This shaft carries a camera bracket through a worm gearbox. Datum: middle of the gearbox, x to the right along the axis, in mm.

- Two ball bearings, bore 6.35, centred at x ±19.6.
- Worm wheel, bore 6.35, pitch radius 17.5, pressure angle 20°, teeth centred at x 0, held by a Ø2.5 pin with a cone that seats at Ø3.3, at x −6.5.
- Right leg: x 22.65 to 32.15, with a Ø2.5 spring pin at x 27.4, square to the wheel's pin.
- Left leg: clamps at x −25.2 to −32.15. A washer seats on the shaft's end at x −31.55, drawn by an M3 screw that enters 6.4.
- O-rings of 6 × 1 seal on it just outside the bearings.
- The legs press with 141 N (left, down) and 88 N (right, up), at x ±28.7. Torque 2.5 N·m, 4 at peak.
- Weather at both ends.
- 300 a year.

Bearings, wheel and legs all slide on from the ends, so one plain diameter does everything: 6.34 mm, a hundredth under the bores. It can be ground centreless, which also gives the O-rings a smooth seat. 420 stainless resists the weather and hardens, so pins and rings do not mark it.

At the left bearing the leg bends it by 141 N × 9.1 mm = 1.28 N·m, or 51 MPa. The wheel's pin hole is weaker. There the legs bend the shaft by 0.59 N·m, and at peak torque the teeth push with 4,000 / 17.5 / cos 20° = 243 N midway between the bearings, which adds up to 243 / 2 × 13.1 mm = 1.59 N·m. Together that is at most 2.18 N·m on 8.3 mm³, about 260 MPa, and the peak torque adds 4,000 / 33 mm³, about 120 MPa of shear. Hardened steel bears both.

The length follows from the neighbours. The right end is flush with its leg, and the left end stops at x −31.55, where the washer seats. The M3 thread there is 8 mm deep for 6.4 mm of screw. The two cross holes are 2.5 mm, a quarter turn apart, and the wheel's hole opens to 3.3 mm for the pin's cone.

The part in CadQuery (millimetres):

```python
"""Tilt shaft; its axis is Z here, which is the brief's x, from the same datum."""

import cadquery as cq

QUARTER = 6.35  # 1/4-20 UNC
GLAND_THREAD = 12  # M12 x 1.5
PITCH = {2: 0.4, 2.5: 0.45, 3: 0.5, 4: 0.7, 5: 0.8, QUARTER: 1.27, GLAND_THREAD: 1.5}
TAP_DRILL = {2: 1.6, 2.5: 2.05, 3: 2.5, 4: 3.3, 5: 4.2, QUARTER: 5.1, GLAND_THREAD: 10.5}
CHIP_ROOM = 3  # pitches drilled under a blind thread
LEAD_IN = 0.3  # chamfer at seats and shaft ends
PIN_D = 2.5
SHAFT_PLAY = 0.01
SHAFT_BORE = 6.35  # FR4ZZ, one toward each end of the shaft
SHAFT_D = SHAFT_BORE - SHAFT_PLAY
HUB_PIN_Z = -6.5
HUB_PIN_SINK = 3.3
LEG_SPAN = 64.3
LEG_T = 9.5
LEG_X = LEG_SPAN / 2 - LEG_T
PRELOAD_SPIGOT = 0.6
PRELOAD_THREAD = 8
TILT_SHAFT_ENDS = (PRELOAD_SPIGOT - LEG_SPAN / 2, LEG_SPAN / 2)


def tapped(d, depth):
    """The cutter for a blind thread, from the origin up along Z."""
    core, bottom = TAP_DRILL[d], depth + CHIP_ROOM * PITCH[d]
    return (
        cq.Workplane("XZ")
        .polyline(
            [
                (0, 0),
                (d / 2, 0),
                (d / 2, depth),
                (core / 2, depth),
                (core / 2, bottom),
                (0, bottom + 0.3 * core),
            ]
        )
        .close()
        .revolve(360, (0, 0), (0, 1))
    )


start, end = TILT_SHAFT_ENDS

shaft = (
    cq.Workplane("XY", origin=(0, 0, start))
    .circle(SHAFT_D / 2)
    .extrude(end - start)
    .faces("<Z or >Z")
    .edges()
    .chamfer(LEAD_IN)
)
shaft = shaft.copyWorkplane(
    cq.Workplane("YZ", origin=(SHAFT_D / 2, 0, HUB_PIN_Z))
).cskHole(PIN_D, HUB_PIN_SINK, 90)
shaft = shaft.copyWorkplane(
    cq.Workplane("XZ", origin=(0, -SHAFT_D / 2, LEG_X + LEG_T / 2))
).hole(PIN_D)
shaft = shaft.cut(tapped(3, PRELOAD_THREAD).translate((0, 0, start)))

result = shaft
```
